All the lift of an upright motor, up to 686 N, leaves its shaft through this part and enters the inner ring of the lower bearing. Heights are from the airframe face: the ring, 20 mm bore and 25.4 mm outside, has its lower face at 9 mm; the shaft ends inside it at 11 mm, with two M4 threads on an 11 mm circle; the fixed cover's floor is at 2 mm, and a circlip's lugs reach in to 28.7 mm diameter. The part turns at up to 3,640 rpm, must clamp both bearings' inner rings and the spacer between them against the shaft's shoulder, even if both bearings are 0.12 mm under width, and is needed 500 times a year.

It is a thick disc with a pilot, turned from 303 stainless and drilled.

The disc is 24.6 across: wide enough to cover most of the inner ring's face, yet inside its 25.4, so it can't rub the shield. It clears the circlip's lugs by 2. It is 6 thick and ends at 3 mm, a full millimetre from the cover.

A pilot of 19.98 enters the bearing by 1.4 and centres the disc. It stops 0.6 short of the shaft. That gap matters: if pilot and shaft met first, the screws would tighten against the shaft and leave the rings loose. Two bearings 0.12 under width use 0.24 of it.

Two M4 countersunk screws sit flush, so no head stands towards the cover. With 16 mm screws, 8 mm enters the shaft. Peak lift adds at most 686 / (2 × 8.78) = 39 MPa to them, as part of it only relieves the clamped rings.

CAD program (build123d, mm):

```python
"""Retainer. Its pilot stops short of the shaft, so that the screws clamp the inner rings and the spacer."""

from build123d import *

EDGE, LEAD_IN = 0.3, 0.5
CLEARANCE = {2: 2.4, 3: 3.4, 4: 4.5, 6: 6.6}  # ISO 273 medium
LOWER_BEARING_Z = 9
SHAFT_Z = 11
RETAINER_D, RETAINER_T, RETAINER_PILOT_D, RETAINER_GAP = 24.6, 6, 19.98, 0.6
END_M = 4
END_HEAD = 8.96
END_PCD = 11
RETAINER_Z = LOWER_BEARING_Z - RETAINER_T


def half_section(*corners):
    """Half of a turned section. A corner is (diameter, z), with a chamfer as third value, or a radius if that is negative."""
    with BuildSketch() as section:
        Polygon(*[(d / 2, z) for d, z, *_ in corners], align=None)
        for d, z, size in (corner for corner in corners if len(corner) == 3):
            corner = section.vertices().sort_by_distance((d / 2, z))[0]
            chamfer(corner, size) if size > 0 else fillet(corner, -size)
    return Plane.XZ * section.sketch


RETAINER_TOP = SHAFT_Z - RETAINER_GAP
RETAINER_SECTION = [(0, RETAINER_TOP), (RETAINER_PILOT_D, RETAINER_TOP, LEAD_IN), (RETAINER_PILOT_D, LOWER_BEARING_Z), (RETAINER_D, LOWER_BEARING_Z),
                    (RETAINER_D, RETAINER_Z, EDGE), (0, RETAINER_Z)]

with BuildPart() as retainer:
    revolve(half_section(*RETAINER_SECTION), Axis.Z)
    with Locations(Location((0, 0, RETAINER_Z), (180, 0, 0))):
        with PolarLocations(END_PCD / 2, 2):
            CounterSinkHole(CLEARANCE[END_M] / 2, END_HEAD / 2, counter_sink_angle=90)

result = retainer.part
```
